Design the fixed housing in which one leg of a large walking robot swings, 35° each way about a vertical pin. Six are needed.

Datum is the housing's middle. The leg's fork has its inner faces at ±128 mm, each lined with a 2 mm thrust washer. From each end comes a flanged bush: 60 mm bore, 75 mm outside, a body 72.5 mm long and a flange 90 mm across and 7.5 mm thick. A rubber dust ring, centred on a 98 mm circle, is squeezed against each end face. Total end play is 0.3 mm.

Two 20 mm frame plates hold the housing, centred at ±96 mm. The leg's bracket passes 64 mm from the axis. The pin is solid, so grease must come in another way, through a standard M10 × 1 greaser.

A loaded foot tilts the joint with 30 kN m, which puts 174 kN on each bush.

The length follows from the stack: 256 − 2 × (7.5 + 2 + 0.15) = 236.7 mm. That leaves 0.15 mm of play at each end.

The outside is 105 mm. The end face has to back the 90 mm flange and also the dust ring on its 98 mm circle, while the bracket passes at 64 mm radius. With a 75 mm bore the wall is 15 mm.

I turn it from thick S355 tube, which welds readily to the frame plates. Welding pulls a bore out of round, so the bush seats are finished afterwards, and the greaser's thread is cut then too.

Between the two bush bodies 91.7 mm of bore stays free and serves as the grease store. The greaser enters it from the side at mid-length, between the frame plates. Both ends have 0.8 mm chamfers, which lead the bushes in.

The part in CadQuery (millimetres):

```python
"""King boss. Drawn from its lower end face at z = 0, so the housing's middle lies at z = 118.35."""

import cadquery as cq

KING_D = 60
MAIN_D = 50
END_PLAY = 0.15
KING_GAP = 256
HIP_GAP = 130
KNEE_GAP = 114
BUSHES = {KING_D: (75, 80, 90, 7.5), MAIN_D: (60, 50, 75, 5)}  # outside, length, and the flange's diameter and thickness
BOSS_D = {KING_D: 105, MAIN_D: 86}
WASHER_T = 2
NIPPLE_D = 10
NIPPLE_DEPTH = 8
LEAD_IN = 0.8


def sleeve(outside, inside, length, edge=0):
    ring = cq.Workplane("XY").circle(outside / 2).circle(inside / 2).extrude(length)
    if edge:
        ring = ring.edges("%CIRCLE").chamfer(edge)
    return ring


BOSSES = {"King boss": (KING_D, KING_GAP), "Hip boss": (MAIN_D, HIP_GAP), "Knee boss": (MAIN_D, KNEE_GAP)}


def boss_sizes(name):
    """A boss takes a bush from each end; the room between the two holds grease."""
    pin, gap = BOSSES[name]
    seat, _, _, flange = BUSHES[pin]
    return BOSS_D[pin], seat, gap - 2 * (flange + END_PLAY + WASHER_T), LEAD_IN


name = "King boss"

outside, inside, length, edge = boss_sizes(name)
boss = sleeve(outside, inside, length, edge)
if name == "King boss":  # the kingpin bends too hard to be drilled, so its grease goes in here
    boss = (
        boss.copyWorkplane(cq.Workplane("ZX", origin=(0, outside / 2, length / 2)))
        .pushPoints([(0, 0)])
        .cboreHole(NIPPLE_D - 1, NIPPLE_D, NIPPLE_DEPTH, outside / 2)
    )

result = boss
```
